This stub shaft joins a chain sprocket to one end of a 1.1 m roller brush. Measure outward from the roller's end face. The roller is 44 mm in diameter, with a 20 mm bore and three M5 threads on a 30 mm circle. A 12 × 24 × 6 bearing lies at 24 to 30, in a plate whose seat lets it float endwise. The sprocket has a 12 mm bore with a 4 mm keyway; its teeth are centred at 47 and its hub reaches in to 33. A cover leaves room up to 60.

Rated torque is 5 N m and a jam gives 12, when the chain pulls with 779 N. The shaft runs in spray. 200 a year.

All its seats share one axis, so I turn it from 303 stainless steel bar, then mill the keyway, drill the flange and passivate it.

A 19.96 mm spigot, 12 long, centres it in the roller. The flange is 42 across, just under the roller's diameter, and 6 thick, with three 5.5 mm holes. From there a 17 mm collar runs to 24 and sets the bearing's place.

The chain always pulls the same way while the shaft turns, so the inner ring would creep on a loose seat. The journal is therefore 12.01 under the bearing and 11.98 beyond it, where bearing and sprocket must slide on. The key's seat is 16 long and 2.5 deep, and the shaft ends at 52.

In a jam, 779 N at 20 mm from the bearing's middle bends the shaft with 92 MPa. With the torque this comes to about 110 MPa, under half of the yield stress.

The model, in OpenSCAD:

```openscad
// Driven brush shaft.

$fn = 96;

CLEAR_5 = 5.5;
RING_GRIP = 0.01;
SMALL_BEARING = [12, 24, 6];  // 6901
COLLAR_D = 17;
SMALL_KEY = [4, 4, 16, 2.5];
BEAM_L = 1150;
ROLLER_L = 1102;
HUB_D = 42;
HUB_T = 6;
HUB_PCD = 30;
HUB_SPIGOT = [20, 12];
CHAIN_X = -598;

AXLE_D = SMALL_BEARING[0] - 0.02;
TIGHT_JOURNAL = SMALL_BEARING[0] + RING_GRIP;

HUB_REACH = (BEAM_L - ROLLER_L) / 2;
SPROCKET_Z = -CHAIN_X - ROLLER_L / 2;
IDLE_END = HUB_REACH + SMALL_BEARING[2];
DRIVEN_END = SPROCKET_Z + 5;
HUB_FIT = HUB_SPIGOT[0] - 0.04;
SPROCKET_KEY_Z = SPROCKET_Z - 5;

eps = 0.01;

// Places its children evenly on a circle of the given diameter.
module ring_of(circle, count, first = 45) {
    for (k = [0 : count - 1])
        rotate([0, 0, first + 360 * k / count])
            translate([circle / 2, 0, 0])
                children();
}

// A body of revolution about z from its half section of [diameter, z].
module turned(profile) {
    rotate_extrude()
        polygon([for (p = profile) [p[0] / 2, p[1]]]);
}

// The room of a key that lies along z, from its floor at x = 0 outward.
module keyway(key) {
    hull()
        for (side = [-1, 1])
            translate([0, 0, side * (key[2] - key[0]) / 2])
                rotate([0, 90, 0])
                    cylinder(d = key[0], h = key[1]);
}

// Its flange lies on the roller's end at z = 0; journal: the corners of a tight seat next to its collar.
module brush_shaft(end, journal) {
    difference() {
        turned(concat(
            [
                [0, -HUB_SPIGOT[1]],
                [HUB_FIT - 1, -HUB_SPIGOT[1]],
                [HUB_FIT, 0.5 - HUB_SPIGOT[1]],
                [HUB_FIT, 0],
                [HUB_D, 0],
                [HUB_D, HUB_T - 0.5],
                [HUB_D - 1, HUB_T],
                [COLLAR_D, HUB_T],
                [COLLAR_D, HUB_REACH]
            ],
            journal,
            [
                [AXLE_D, end - 0.5],
                [AXLE_D - 1, end],
                [0, end]
            ]
        ));
        ring_of(HUB_PCD, 3, 60)
            translate([0, 0, -eps])
                cylinder(d = CLEAR_5, h = HUB_T + 2 * eps);
    }
}

difference() {
    brush_shaft(DRIVEN_END, [
        [TIGHT_JOURNAL, HUB_REACH],
        [TIGHT_JOURNAL, IDLE_END],
        [AXLE_D, IDLE_END + 0.5]
    ]);
    translate([SMALL_BEARING[0] / 2 - SMALL_KEY[3], 0, SPROCKET_KEY_Z])
        keyway(SMALL_KEY);
}
```
